A dive torch on a seabed lander must shine red. This part sits on the torch's head and carries a red disc in front of it, in seawater for weeks, 20 a year.

The torch's front rim is the datum plane. Its head is 38 mm in diameter and straight for 28 mm. The first groove in it, 1.5 mm wide and 0.8 mm deep, begins 14 mm behind the rim. The torch itself may not be drilled.

The disc, 60 by 2 mm, lies on the datum plane under a ring of 66 mm diameter. Their centre lies 8 mm to the left of the torch's axis, seen from the front. The ring has an ear of 4.5 mm radius, also on the left, 33 mm from its centre and 35° above the horizontal, with one M2.5 screw. The ring should be located by your part, not by its screw.

A groove holds the torch without drilling it, so the holder has to reach back to the first one. The front is a plate of 85 by 90 by 12 mm, which ends 9 mm behind the torch's rim. A collar, 54 mm across and 10 mm long, goes on from there to 19 mm and so covers the groove.

Two M4 cone-point screws pass through the collar from opposite sides and sit in the groove. The wall there is 7.9 mm, enough thread for screws of 8 mm to lie below the surface. The bore is 38.2 mm.

In front, a recess of 66.2 by 3 mm locates the ring, with a wider pocket for its ear and a tapped hole through it. The recess floor is level with the torch's rim.

White acetal takes threads and doesn't corrode against torch or screws. The screws are stainless steel, though, and their points cut through the anodising of the aluminium torch, where seawater can then pit it. They go in with insulating jointing paste in hole and groove, which keeps the sea out and is renewed at each service. It is milled from plate, the collar last.

CAD program (build123d, mm):

```python
"""Filter holder. Its front lies on z = 0 and the torch's rim, the datum plane, on z = 3; x points left, seen from the front. The torch enters from the rear, off centre."""

from math import cos, radians, sin
from build123d import *

END_SCREW_D = 2.5
TORCH_HEAD_D = 38
TORCH_GROOVE_W = 1.5
TORCH_GROOVES_AT = (14, 18, 22)
HOLDER_W, HOLDER_H, HOLDER_T, HOLDER_EDGE, HOLDER_R = 85, 90, 12, 2.5, 4
FILTER_OFFSET = 8
FILTER_RING_D = 66
FILTER_RECESS = 3
TAB_R = 4.5
TAB_ANGLE = 35
RING_PLAY = 0.2
TAB_ROOM = 1.5
COLLAR_D, COLLAR_L, COLLAR_PLAY = 54, 10, 0.2  # a collar behind the holder reaches over the torch's first groove
GRUB_D = 4
GRUB_AT = FILTER_RECESS + TORCH_GROOVES_AT[0] + TORCH_GROOVE_W / 2
BASE = (Align.CENTER, Align.CENTER, Align.MIN)
TOP = (Align.CENTER, Align.CENTER, Align.MAX)


def ring_of(diameter, count, start=90):
    return [(diameter / 2 * cos(radians(start + 360 * k / count)), diameter / 2 * sin(radians(start + 360 * k / count))) for k in range(count)]


TAB_AT, = ring_of(FILTER_RING_D, 1, TAB_ANGLE)

with BuildPart() as holder:
    with BuildSketch():
        RectangleRounded(HOLDER_W, HOLDER_H, HOLDER_R)
    extrude(amount=HOLDER_T)
    chamfer(holder.edges().group_by(Axis.Z)[0], HOLDER_EDGE)
    Cylinder((FILTER_RING_D + RING_PLAY) / 2, FILTER_RECESS, align=BASE, mode=Mode.SUBTRACT)
    with Locations(TAB_AT):
        Cylinder(TAB_R + TAB_ROOM, FILTER_RECESS, align=BASE, mode=Mode.SUBTRACT)
        Hole(END_SCREW_D / 2)
    with Locations((-FILTER_OFFSET, 0, HOLDER_T + COLLAR_L)):
        Cylinder(COLLAR_D / 2, COLLAR_L, align=TOP)
        Hole((TORCH_HEAD_D + COLLAR_PLAY) / 2)
    with Locations((-FILTER_OFFSET, 0, GRUB_AT)):
        Cylinder(GRUB_D / 2, HOLDER_H, rotation=(90, 0, 0), mode=Mode.SUBTRACT)

result = holder.part
```
